A garden chipper's engine stands on four feet, and the machine's front stand hangs under the right-hand pair. This part ties both pairs together above the stand.

Datum: right rear foot hole; distances run ahead and to the left, with left and right as seen from the front.
- M8 bolts at (0, 0), (76 ahead, 0), (0, 162 left) and (76 ahead, 162 left).
- Above: a flat steel strip under each pair of feet, 28 mm wide and 104 mm long, centred on the holes.
- Below the right pair: the stand's saddle, 105 mm long, with a flat top 16 mm wide.
- An upright machine plate stands 45 mm behind the datum.
- Load: 700 N upward on the stand's foot, 277 mm ahead and up to 156 mm left of the datum.
- Outdoors, damp, with engine vibration.
- 3,000 a year.

The part has to join four holes in one plane, so it is a flat plate: S235, 4 mm thick, 245 x 124 mm, laser cut and powder coated. It needs no bend and no weld. Four 9 mm holes give the M8 bolts room for the scatter of the engine's feet. The corners are rounded to 4 mm.

The load off to the left twists the stand by 700 N x 0.156 m = 109 N m. Carried by the plate alone, across 106 mm of metal between the holes, that would be 386 MPa, too much for S235. The right-hand bolts therefore clamp saddle, plate, strip and foot into one stack. Over the saddle's 8 mm half-width the twist asks about 7 kN of each bolt, which a tightened M8 of grade 8.8 can hold. The joint is to be tested with the stand fitted.

The rear edge lies 12 mm behind the datum, 33 mm clear of the machine plate.

CAD program (OpenSCAD, mm):

```openscad
// Engine shelf, with its underside on z = 0; x runs to the right, y to the rear.
//
// The datum, the right rear foot hole, is at (66, -45); the upright machine plate's front is y = 0.

$fn = 96;

clear_m8 = 9;  // clearance hole
spacer_t = 8;
// x from the crankshaft's axis, y from the engine's mounting face, spacer_t ahead of the machine plate
feet_x = [-96, 66];
feet_y = [-37, -113];
shelf_t = 4;
shelf_x = [-140, 105];
shelf_y = [-157, -33];
corner_r = 4;

eps = 0.01;

module outline() {
    offset(r = corner_r)
        offset(delta = -corner_r)
            translate([shelf_x[0], shelf_y[0]])
                square([shelf_x[1] - shelf_x[0], shelf_y[1] - shelf_y[0]]);
}

module feet_holes() {
    for (x = feet_x, y = feet_y)
        translate([x, y - spacer_t, -eps])
            cylinder(d = clear_m8, h = shelf_t + 2 * eps);
}

difference() {
    linear_extrude(height = shelf_t)
        outline();
    feet_holes();
}
```
